To exchange a robot arm, a crane lifts it by this bracket, which stays on its turning head. The load is 270 kg on two slings, and one sling must be able to carry it all.

Measure from the swivel axis and from the top of two 10 mm steel feet under your part. The left foot covers 62 to 140 mm left and 132 to 204 mm behind. The right foot runs from 45 to 200 mm right; its rear edge slants from 160 mm behind (at 90 right) to 108 mm behind (at 200 right). Its outer M10 cap screw head stands 176 mm right, 82 mm behind.

The shackles have 16 mm pins. To clear the shoulder they must sit at least 220 mm left and 300 mm right. Between 160 and 228 mm right, the leaning arm needs everything above 55 mm free. Quantity: 1,500 a year.

One upright plate, 8 mm thick, joins both feet and ends in a horn at each side. It is laser-cut and has a single 25° bend. Straight, it would run off the slanting right foot; bent, it follows that foot, passes behind the screw head and stands stiffer against sideways pull. Only 2.6 mm lies between plate and head, too little for a fillet, so the front weld leaves out 20 mm there.

The horns carry 20 mm holes for the shackles, about 240 mm left and 330 mm right of the axis and some 145 mm up. Between them the top edge dips to about 40 mm where the leaning arm comes down.

That dip sets the material. With the whole arm on the right sling, 2,650 N acts 146 mm beyond the end of the foot, where the plate is 42 mm high: 387 N m / (8 x 42² / 6 mm³) = 165 MPa. S355 keeps a factor of two; S235 would have 1.4. With both slings sharing and hanging plumb from a spreader beam, the stress halves. Led to one hook at 30° from plumb, each would also pull 765 N inward, 125 mm above the middle of that section and 13° out of the plate's plane: (193 + 93) N m / 2,352 mm³ + 25 N m / 448 mm³ = about 180 MPa, more than with one plumb sling. S355 still has 355 / 180 = 1.97 there, so the bracket bears slings up to 30° from plumb; where they would lean further or touch the arm, the beam is needed. The bracket is painted after its feet are welded on.

CAD program (build123d, mm):

```python
"""Lifting bracket.

x is height over the feet, y runs to the right and z forward.
The origin is the outside corner of the bend, 70 mm right of the swivel axis and 152 mm behind it.
"""

import math
from collections import namedtuple
from build123d import *

Pad = namedtuple("Pad", "way top floor u0 u1 v0 v1")
Bore = namedtuple("Bore", "way top floor d at cored lead", defaults=((0, 0), 0, 0))
Slot = namedtuple("Slot", "way top floor d start end")  # one end mill wide, from an open end
Pocket = namedtuple("Pocket", "way top floor u0 u1 v0 v1 r")
Sheet = namedtuple("Sheet", "t outline holes windows fold", defaults=((), (), 0))  # a disc's outline is its diameter; a fold runs along x at y = 0, the outside corner
PITCH = {3: 0.5, 4: 0.7, 5: 0.8, 6: 1, 8: 1.25, 10: 1.5, 12: 1.75, 14: 1, 16: 2, 20: 1}


def pitch_of(holes):
    return holes.pitch or PITCH[holes.d]


def polar(r, angle, centre=(0, 0)):
    return centre[0] + r * math.cos(math.radians(angle)), centre[1] + r * math.sin(math.radians(angle))


def oblong(u0, u1, v0, v1, r=0):
    return [(u0, v0, r), (u1, v0, r), (u1, v1, r), (u0, v1, r)]


LIFT_FOLD = 25
LIFT_BRACKET = Sheet(8, [(0, -262, 4), (0, -136), (25, -126, 6), (25, 20, 6), (0, 24), (0, 206, 60), (90, 312, 90), (172, 304, 18), (172, 264, 18), (108, 228, 120),
                         (46, 178, 40), (38, 104, 40), (76, 24, 20), (76, -45, 60), (60, -82, 60), (60, -170, 50), (122, -256, 60), (168, -296, 16), (160, -336, 16), (80, -332, 20)], [([(146, 286), (142, -312)], 20)], fold=LIFT_FOLD)
CUT = Mode.SUBTRACT


def spot(axis, level, at=(0, 0)):
    u, v = at[:2]
    return Vector({"X": (level, u, v), "Y": (u, level, v), "Z": (u, v, level)}[axis[-1]])


def across(axis, level=0):
    return {"X": Plane.YZ.offset(level), "Y": Plane.XZ.offset(-level), "Z": Plane.XY.offset(level)}[axis[-1]]


def rounded(corners):
    """For each corner of an outline: where its arc starts, the arc's middle, where it ends, and its radius (negative if clockwise)."""
    arcs = []
    for before, here, after in zip(corners[-1:] + corners[:-1], corners, corners[1:] + corners[:1]):
        p, r = Vector(*here[:2]), here[2] if len(here) > 2 else 0
        a, b = (Vector(*before[:2]) - p).normalized(), (Vector(*after[:2]) - p).normalized()
        if not r:
            arcs.append((p, p, p, 0))
            continue
        half = math.acos(a.dot(b)) / 2
        arcs.append((p + a * (r / math.tan(half)), p + (a + b).normalized() * (r / math.sin(half) - r), p + b * (r / math.tan(half)), math.copysign(r, b.cross(a).Z)))
    return arcs


def outline(corners):
    arcs, edges = rounded(list(corners)), []
    for (start, middle, end, r), following in zip(arcs, arcs[1:] + arcs[:1]):
        if r:
            edges.append(Edge.make_three_point_arc(start, middle, end))
        edges.append(Edge.make_line(end, following[0]))
    face = Face(Wire(edges))
    return face if face.normal_at().Z > 0 else -face


def disc(d, at=(0, 0)):
    return Pos(*at[:2]) * Face(Wire.make_circle(d / 2))


def revolved(axis, profile):
    way, side = spot(axis, 1), spot(axis, 0, polar(1, 187))
    return Solid.revolve(Plane((0, 0, 0), side, side.cross(way)) * outline(profile), 360, Axis((0, 0, 0), way))


def drill_of(holes):
    """The drill that starts these holes, and how deep its full diameter goes."""
    if holes.kind.startswith("tap"):
        return round(holes.d - pitch_of(holes) + 0.01, 1), holes.depth + (2 * pitch_of(holes) if holes.kind == "tap" else 0)
    return (holes.d - 0.2, holes.depth + 1) if holes.kind == "ream" else (holes.d, holes.depth)


def machined(work):
    tools = []
    for cut in work.values() if isinstance(work, dict) else work:
        into = -float(cut.way[0] + "1")
        if isinstance(cut, (Pad, Pocket)):
            tools.append(Solid.extrude(across(cut.way, cut.floor) * outline(oblong(*cut[3:])), spot(cut.way, cut.top - into - cut.floor)))
            continue
        if isinstance(cut, Slot):
            with BuildSketch(across(cut.way, cut.floor)) as slot:
                SlotCenterPoint((Vector(cut.start) + Vector(cut.end)) / 2, cut.end, cut.d)
            tools.append(Solid.extrude(slot.sketch.face(), spot(cut.way, cut.top - into - cut.floor)))
            continue
        r = cut.d / 2
        if isinstance(cut, Bore):
            depth, spots = abs(cut.floor - cut.top), [cut.at]
            section = [(r + cut.lead, 0), (r, cut.lead)][not cut.lead:] + [(r, depth), (0, depth)]
        else:
            (drill, depth), spots = drill_of(cut), cut.spots
            point = 0 if cut.kind == "sink" else drill / 2 * math.tan(math.radians(20))
            step = [(drill / 2, cut.depth)] * (drill < cut.d) + [(drill / 2, depth)] * (depth > cut.depth)
            section = [(r, -1), (r, cut.depth), *step, (0, depth + point)]
        tool = revolved(cut.way, [(radius, cut.top + into * deep) for radius, deep in [(0, section[0][1])] + section])
        tools += [tool.moved(Location(spot(cut.way, 0, at))) for at in spots]
    add(tools, mode=CUT)


def fold_of(sizes):
    """Inside radius, set-back from the outside corner, and bend allowance."""
    r, angle = sizes.t * (1.5 if sizes.t > 5 else 1), math.radians(abs(sizes.fold))
    return r, (r + sizes.t) * math.tan(angle / 2), angle * (r + (0.43 if r > sizes.t else 0.38) * sizes.t)


def sheet(sizes):
    """A blank with its outer face on z = 0; what lies beyond y = 0 is folded up, or with a negative angle all lies and folds downward."""
    with BuildSketch() as blank:
        add(outline(sizes.outline) if isinstance(sizes.outline, list) else disc(sizes.outline))
        for spots, d in sizes.holes:
            with Locations(*spots):
                Circle(d / 2, mode=CUT)
        for window in sizes.windows:
            add(outline(window), mode=CUT)
    if not sizes.fold:
        extrude(blank.sketch, sizes.t)
        return
    r, back, _ = fold_of(sizes)
    up = math.copysign(1, sizes.fold)
    flat = extrude(blank.sketch, up * sizes.t, mode=Mode.PRIVATE)
    web, flange = flat.split(across("Y", -back), Keep.TOP), flat.split(across("Y", back), Keep.BOTTOM)
    add(web)
    revolve(web.faces().sort_by(Axis.Y)[-1], Axis((0, -back, up * (r + sizes.t)), (up, 0, 0)), abs(sizes.fold))
    add(flange.rotate(Axis.X, sizes.fold))


sizes = LIFT_BRACKET
work = ()

with BuildPart() as part:
    sheet(sizes)
    if work:
        machined(work)

result = part.part
```
